Design the cover in front of each ear loudspeaker of a tabletop robot. It is seen from close by and will be poked by children.

Measure from the outer edge of the surrounding light ring, inward being negative. The ring has a bore of 37.6 mm that begins at -1.2 mm. At -2.8 mm there is a ledge, open inside 32.2 mm, on which the cover is glued. At one spot a gap, 5 mm wide, goes right through the ledge.

The 36 mm speaker's moving surround comes forward to -7.6 mm and must never be touched. Sound should pass over the whole face, yet a pencil point should not. The cover may stand at most 2 mm proud of the ring.

Two per robot make 40,000 a year. Colour: white, to match the shell.

A flat perforated disc would bend under a finger, so this one is a shallow dome with a skirt. Its crown stands 0.8 mm proud and its edge meets the ring at -1.2 mm. The 1.2 mm wall leaves about 6 mm to the speaker's surround.

The outside is 37.4 mm, 0.1 mm free a side in the ring. The skirt, also 1.2 mm wide, stands on the ledge and gives the glue its face. Any trace of the moulding gate under the skirt can hang in the ledge's gap.

There are 271 holes of 1 mm: one in the middle and nine rings, 1.85 mm apart, each with six more holes than the last. That keeps the spacing nearly even and opens about 23% of the perforated field.

It is moulded in white ABS. Pins from both mould halves meet inside the wall, so each pin stays short.

CAD program (build123d, mm):

```python
"""Ear grille."""

import math
from build123d import *

grille_r = 18.7
grille_rings, grille_pitch, grille_t, grille_crown, grille_edge = 9, 1.85, 1.2, 0.8, -1.2
grille_ledge = -2.8
grille_hole_d = 1  # the finest core pin


def polar(r, angle):
    return r * math.cos(math.radians(angle)), r * math.sin(math.radians(angle))


def ring_of(r, count, first=0):
    return [polar(r, first + 360 * k / count) for k in range(count)]


grille_holes = [(0, 0)] + [spot for k in range(1, grille_rings + 1) for spot in ring_of(k * grille_pitch, 6 * k)]


def grille_dome():
    with BuildPart() as part:
        edge, crown, ledge = grille_edge, grille_crown, grille_ledge
        with BuildSketch(Plane.XZ):
            with BuildLine():
                TangentArc((0, crown), (grille_r, edge), tangent=(1, 0))
                Polyline((grille_r, edge), (grille_r, ledge), (grille_r - 1.2, ledge), (grille_r - 1.2, edge + 0.25 - grille_t))
                TangentArc((0, crown - grille_t), (grille_r - 1.2, edge + 0.25 - grille_t), tangent=(1, 0))
                Line((0, crown - grille_t), (0, crown))
            make_face()
        revolve(axis=Axis.Z)
    return part.part


with BuildPart() as part:
    add(grille_dome())
    with BuildSketch(Plane.XY.offset(grille_ledge)):
        with Locations(*grille_holes):
            Circle(grille_hole_d / 2)
    extrude(amount=5, mode=Mode.SUBTRACT)

result = part.part
```
